- Moving contact of one pole: it joins two fixed contacts and carries 100 A, 1.5 kA for one second, and closes onto 2.1 kA.
- Datum: the middle of its underside.
- Two silver-nickel tips, 5 mm across, are welded under it, 9.5 mm either side of the middle.
- It rests in a carrier window 10.3 mm wide and 10.8 mm high, on a sill 8 mm long with a centre pin 3.4 mm across and 1.7 mm high.
- A spring, 4.8 mm inside and 7.6 mm long as fitted, presses on it from the window's top. Once the tips touch, the carrier goes 1.1 mm further and the force reaches 19 N.
- Steel arc plates surround each end with a notch: 8.8 mm wide at 10.8 mm from the middle, 7.2 mm at its bottom, 13.5 mm out. Keep about 1 mm clear.
- If both tips weld, the sill pulls with up to 520 N.
- 180,000 a year, for indoor boards.

Current decides the section and the arc plates decide the ends. I blank the bridge from 3.2 mm copper strip, 25 mm long, and silver it.

It is 10 mm wide over the middle 11 mm, which guides it in the window with 0.15 mm at each side. The ends taper to 5.8 mm to stay about 1 mm clear of the arc plates.

The press half-shears a 3.6 mm disc in the middle by 1.8 mm. That gives a peg to centre the spring and a pit for the carrier's pin, without another part. With the contacts closed the pin is still 1.7 − 1.1 = 0.6 mm deep in the pit.

Beside and above the pit 25.5 mm² of copper remains: 3.9 A/mm² at 100 A. At 1.5 kA, one second warms it by about 1.75×10⁻⁸ × (59×10⁶)² / 3.45×10⁶ = 18 K.

Pulling on welded tips bends it with 260 N × 5.5 mm. On the 6.4 mm of width beside the pit that is about 131 MPa, which half-hard strip bears.

The model, in build123d:

```python
"""Bridge."""

from math import radians, tan
from build123d import *

STRIP_T = 3.2
BRIDGE_W, BRIDGE_L, BRIDGE_FLAT, BRIDGE_END, BRIDGE_R, SHEAR_D, SHEAR_H = 10, 25, 11, 5.8, 2, 3.6, 1.8


def mirrored(*points):
    """A whole outline from its right half."""
    return [*points, *((-x, *rest) for x, *rest in points[::-1])]


def post(d, z0, z1, draft=0, mode=Mode.ADD):
    """A round boss or hole, d across at z0 and narrowing toward z1."""
    size = dict(height=abs(z1 - z0), rotation=(180 * (z1 < z0), 0, 0), mode=mode)
    with Locations((0, 0, (z0 + z1) / 2)):
        if draft:
            Cone(d / 2, d / 2 - size["height"] * tan(radians(draft)), **size)
        else:
            Cylinder(d / 2, **size)


def bridge_outline():
    return mirrored((BRIDGE_END / 2, -BRIDGE_L / 2), (BRIDGE_W / 2, -BRIDGE_FLAT / 2), (BRIDGE_W / 2, BRIDGE_FLAT / 2), (BRIDGE_END / 2, BRIDGE_L / 2))


with BuildPart() as bridge:
    with BuildSketch():
        Polygon(*bridge_outline(), align=None)
    extrude(amount=STRIP_T)
    fillet(bridge.edges().filter_by(Axis.Z), BRIDGE_R)
    post(SHEAR_D, STRIP_T, STRIP_T + SHEAR_H)  # half-sheared: a peg for the spring, a pit for the carrier's pin
    post(SHEAR_D, 0, SHEAR_H, mode=Mode.SUBTRACT)

result = bridge.part
```
